We need a weight low in the base of a mobile lifting arm, at least 300 kg, to keep the arm from tipping it over. One per machine, 60 a year.

It goes under a 20 mm steel deck plate, inside a welded frame that is 1,000 mm square inside and 50 mm high. The frame's lower edge is also the level of the castor plates.

Take the deck's middle as datum. Four castors bolt on from below, centred at x = ±445, y = ±432. Each has four M10 x 20 bolts at ±40 in x and ±52.5 in y from its centre, through a 6 mm plate. The castors carry the whole machine, about a tonne.

Old grease drips through a 100 mm drain in the middle of the deck, which must stay open. The hall is dry and dusty.

The frame gives little height, so the weight has to be dense and fill it. S235 plate, 50 thick, does both, and also takes the castor bolts directly. Flame cutting suits that thickness and needs no tool.

The outline is 996 square, which leaves 2 all round for the scatter of a welded frame. A 380 square window with 40 corners keeps well clear of the drain. What remains weighs (0.996² − 0.38²) × 0.05 × 7,850 = 333 kg. Without the window it would be 389 kg, more than is asked.

The sixteen M10 holes are tapped 20 deep from below and end blind. The bolts reach 14 into them, so they never bottom. The outermost holes are 13 from the edge. As the plate is flush with the frame's lower edge, the castors bear on solid steel. It is welded to the deck and painted.

The model, in OpenSCAD:

```openscad
// Ballast. The origin is under the deck's middle, in the plate's lower face; z points up to the deck.

$fn = 96;
eps = 0.01;

DRILL_POINT = 118;

DECK_RAIL = 50;
CASTOR_BOLTS = corners(40, 52.5);  // top plate 140 x 110 to EN 12532
CASTOR_SPOTS = corners(445, 432);
BALLAST = 996;  // with the machine's other weight, it holds the loaded arm 1.8 times over on screw jacks at the deck's corners, and the empty one 1.6 times on the castors
BALLAST_WINDOW = 380;

function corners(x, y) = [[-x, -y], [x, -y], [x, y], [-x, y]];

module rounded_square(size, radius) {
    offset(r = radius)
        square(size - 2 * radius, center = true);
}

// A blind tapped hole, upwards from its mouth; it ends in the drill's point.
module tapped(d, pitch, depth) {
    pilot_r = (d - pitch) / 2;
    pilot_depth = depth + round(2.5 * pitch + 0.5);
    rotate_extrude()
        polygon([
            [0, -eps],
            [d / 2, -eps],
            [d / 2, depth],
            [pilot_r, depth],
            [pilot_r, pilot_depth],
            [0, pilot_depth + pilot_r / tan(DRILL_POINT / 2)]
        ]);
}

module ballast() {
    difference() {
        linear_extrude(height = DECK_RAIL)
            difference() {
                rounded_square(BALLAST, 8);
                rounded_square(BALLAST_WINDOW, 40);
            }
        for (spot = CASTOR_SPOTS, bolt = CASTOR_BOLTS)
            translate(spot + bolt)
                tapped(10, 1.5, 20);  // M10, ISO 261 coarse
    }
}

ballast();
```
